Inside a telescopic stay, the end of the inner rod needs a guide so that it does not rattle or tilt in the outer tube.

- Rod: stainless steel, 8 mm in diameter, with a plain end. The guide is fixed on it with its outer face flush with the rod's end.
- Tube: aluminium, 13 mm bore, not machined inside.
- Travel: 93 mm at a few millimetres a second, dry, about a hundred times a day.
- Side force: about 7 N.
- A gland at the tube's mouth guides the rod too. At full travel it ends 63 mm below the rod's end.
- One is needed a year. No heat may be used on the finished rod.

The guide slides dry in aluminium under a few newtons, so brass suits it, and C360 turns cleanly in one chucking.

The outside is 12.7 mm, which leaves 0.3 mm play in the tube's 13 mm bore. The tube is used as drawn, and a closer fit could bind on it. The length is 16 mm, more than the diameter, so the guide cannot cock and jam, and it leaves 47 mm to the gland. Spread over 12.7 × 16 mm, 7 N is a pressure of 0.03 MPa.

The 8.1 mm bore leaves 0.1 mm for adhesive on the rod, so no heat or thread is needed. Both rims have 0.5 mm chamfers and do not scrape the tube.

The model, in CadQuery:

```python
"""Stay piston."""

import cadquery as cq

GLUE = 0.1
CHAMFER = 0.5
STAY_ROD_D = 8
STAY_TUBE_D = 16
STAY_TUBE_WALL = 1.5
STAY_PISTON = 16
PISTON_D = STAY_TUBE_D - 2 * STAY_TUBE_WALL - 0.3

result = (
    cq.Workplane("XY")
    .circle(PISTON_D / 2)
    .extrude(STAY_PISTON)
    .edges("%CIRCLE")
    .chamfer(CHAMFER)
    .faces(">Z")
    .workplane()
    .hole(STAY_ROD_D + GLUE)
)
```
